Six hoses and cables hang in a loop between a truck's body and its moving mast trolley. This part holds the clamp at the trolley's end.

Datum: the outer face of the trolley's upright side plate, and the line through the clamp's two screws.
- The clamp is screwed on from the front with two M6 screws, 15 and 137 mm out from the side plate.
- The lines run upward, with their centres 22 mm ahead of the clamp's seat. Five then turn inward through a window in the side plate; one cable runs on upward.
- That window reaches from 35 to 152 mm above the screws, and from 38 mm behind the seat to 38 mm ahead of it.
- Nothing may stand out more than 175 mm from the side plate.
- The loop swings at every stroke; allow 200 N in any direction.

Yearly need: 40.

The clamp needs a flat seat square to the side plate. A single flat plate, welded by its edge, gives that without a bend.

It is laser-cut from 10 mm S355. The load would allow far less: 200 N at the outer screw is 27 N m. But 10 mm gives the M6 screws a full thread with no nuts behind, and a sturdy edge to weld.

The plate is 146 mm wide, so 9 mm remain beyond the outer screw's centre and it stays within the 175. It starts 20 mm below the screws, which leaves 55 mm of weld under the window; that weld carries the bracket. It rises to 155 mm above the screws, just past the window's top. So it stands behind the lines all the way through their turn. The outer corners are rounded to 5 mm.

The part in build123d (millimetres):

```python
"""Loop bracket. The side plate's outer face lies at x = 450, the line through the screws at z = 920,
and the clamp's seat at y = 0, facing +y; z is up."""

from build123d import *

WALL_T = 10
TROLLEY_X = 420
TROLLEY_T = 30
LOOP_X = 526
LOOP_CLAMP_Z = 920
CUT = Mode.SUBTRACT


def rear(y=0):
    """Sketches in x and z, and looks toward -y."""
    return Plane.XZ.offset(-y)


def pm(size, about=0):
    return (about + size, about - size)


def figure(plane, corners):
    """A sketch through the corners (u, v) or (u, v, radius)."""
    with BuildSketch(plane) as sketch:
        Polygon(*[c[:2] for c in corners], align=None)
        for u, v, r in (c for c in corners if len(c) > 2 and c[2]):
            fillet(sketch.vertices().sort_by_distance((u, v, 0))[0], r)
    return sketch.sketch


def discs(plane, spots, d):
    with BuildSketch(plane) as sketch:
        with Locations(*spots):
            Circle(d / 2)
    return sketch.sketch


def pad(plane, corners, height, mode=Mode.ADD):
    extrude(figure(plane, corners), amount=height, dir=plane.z_dir, mode=mode)


def boss(plane, spots, d, height, mode=Mode.ADD):
    extrude(discs(plane, spots, d), amount=height, dir=plane.z_dir, mode=mode)


def holes(plane, spots, d, reach=70):
    boss(plane.offset(-reach), spots, d, 2 * reach, CUT)


def piece(builder):
    return builder.part.solid()


LOOP_BOLT = 61
LOOP_BOLTS = [(x, LOOP_CLAMP_Z) for x in pm(LOOP_BOLT, LOOP_X)]

with BuildPart() as bracket:
    pad(rear(), [(TROLLEY_X + TROLLEY_T, LOOP_CLAMP_Z - 20), (LOOP_X + 70, LOOP_CLAMP_Z - 20, 5), (LOOP_X + 70, 1075, 5), (TROLLEY_X + TROLLEY_T, 1075)], WALL_T)
    holes(rear(), LOOP_BOLTS, 6)

result = piece(bracket)
```
